A glider's antenna is a Ø22 tube with a Ø12 bore that ends in a thicker aerial under a cover. This piece joins them, 40 times a year. The cover has a Ø24 bore and slips 24 mm over it; the aerial rests on its end and enters a central hole with a foot of Ø11.6 x 15. A 4 mm coaxial lead runs from the tube to the aerial.

Waves push 10 N sideways on the cover's tip, 200 mm beyond its mouth. The antenna is submerged to 1,000 m and surfaces many times, so no air may stay shut in the tube.

Everything here is a glued socket or spigot, so the shape follows from laps and glue gaps. The tube enters 60 mm, nearly three diameters, into a Ø22.4 bore. The spigot for the cover is Ø23.6 and 24 long. Both leave 0.2 mm of glue all round. A Ø12 way carries the lead on and takes the aerial's foot.

Outside the collar is Ø27, which leaves a 2.3 wall round the tube. Just short of the tube's end, 10 N at 235 mm gives 2.35 N m and 2.3 MPa, little for PA12.

A Ø3 hole through the side, 27 mm beyond the tube's end and clear of the aerial's foot, lets water in and out, so the pressure inside follows the sea.

Powder printing makes the stepped bore and spigot in one piece without a mould, which 40 a year would not repay. A 0.8 mm chamfer eases the spigot into the cover. The one at the other end only breaks the outer edge: the bore's mouth is square, and the tube enters it with 0.4 mm of play.

The model, in build123d:

```python
"""Antenna collar."""

import math
from typing import NamedTuple
from build123d import *

ROD_D = 22
ROD_LAP = 60
LEAD_WAY_D = 12
COLLAR_D = 27
COLLAR_L = 95
COLLAR_SPIGOT = 24
BOND = 0.2
PLUS_Z = (0, 0, 1)
STANDING = (Align.CENTER, Align.CENTER, Align.MIN)


class Drilling(NamedTuple):
    """A hole from its mouth along a direction. With a pitch it is tapped to its depth; fit means reamed."""

    at: tuple
    along: tuple
    d: float
    depth: float
    pitch: float = 0
    sink: float = 0
    fit: bool = False
    blind: bool = False

    @property
    def drill_d(self):
        return round(self.d - self.pitch, 1)

    @property
    def drill_depth(self):
        return self.depth + 2 * self.pitch * self.blind


def polar(radius, count, first=45):
    angles = [math.radians(first + k * 360 / count) for k in range(count)]
    return [(radius * math.cos(a), radius * math.sin(a)) for a in angles]


def radial(radius, z, count, first=0):
    return [((radius * x, radius * y, z), (-x, -y, 0)) for x, y in polar(1, count, first)]


def plain(mouths, d, depth, **kind):
    return [Drilling(at, along, d, depth, **kind) for at, along in mouths]


def drill(*groups):
    """Cuts groups of like holes into the part being built."""
    for group in groups:
        hole = group[0]
        r, core = hole.d / 2, hole.drill_d / 2
        wall = [(hole.sink / 2 + 1.5, -1.5), (r, hole.sink / 2 - r)] if hole.sink else [(r, 0)]
        wall.append((r, hole.depth))
        if hole.pitch and hole.blind:
            wall += [(core, hole.depth), (core, hole.drill_depth)]
        point = hole.drill_depth + 0.6 * core * hole.blind
        with Locations(*[Plane(origin=h.at, z_dir=h.along, x_dir=None if h.along[2] else PLUS_Z) for h in group]):
            add(turned([(0, wall[0][1]), *wall, (0, point)]), mode=Mode.SUBTRACT)


def sketch(path, plane=Plane.XY):
    """A closed outline. A point with a third number is reached by an arc of that radius, anticlockwise if positive."""
    with BuildSketch(plane) as outline:
        with BuildLine():
            for a, b in zip([path[-1], *path], path):
                if len(b) == 3:
                    RadiusArc(a[:2], b[:2], -b[2])
                elif math.dist(a[:2], b) > 1e-6:
                    Line(a[:2], b)
        make_face()
    return outline.sketch


def section(path):
    """Half the section of a round piece, as (radius, z)."""
    return sketch(path, Plane.XZ)


def turned(path):
    with BuildPart() as body:
        revolve(section(path), Axis.Z)
    return body.part


with BuildPart() as collar:
    Cylinder(COLLAR_D / 2, COLLAR_L, align=STANDING)
    Cylinder(COLLAR_SPIGOT / 2 - BOND, COLLAR_L + COLLAR_SPIGOT, align=STANDING)
    rims = collar.edges().filter_by(GeomType.CIRCLE).sort_by(Axis.Z)
    chamfer([rims[0], rims[-1]], 0.8)
    Cylinder(ROD_D / 2 + BOND, ROD_LAP, align=STANDING, mode=Mode.SUBTRACT)
    Hole(LEAD_WAY_D / 2)
    drill(plain(radial(COLLAR_D / 2, COLLAR_L - 8, 1, 90), 3, 10))  # lets the rod flood and drain

result = collar.part
```
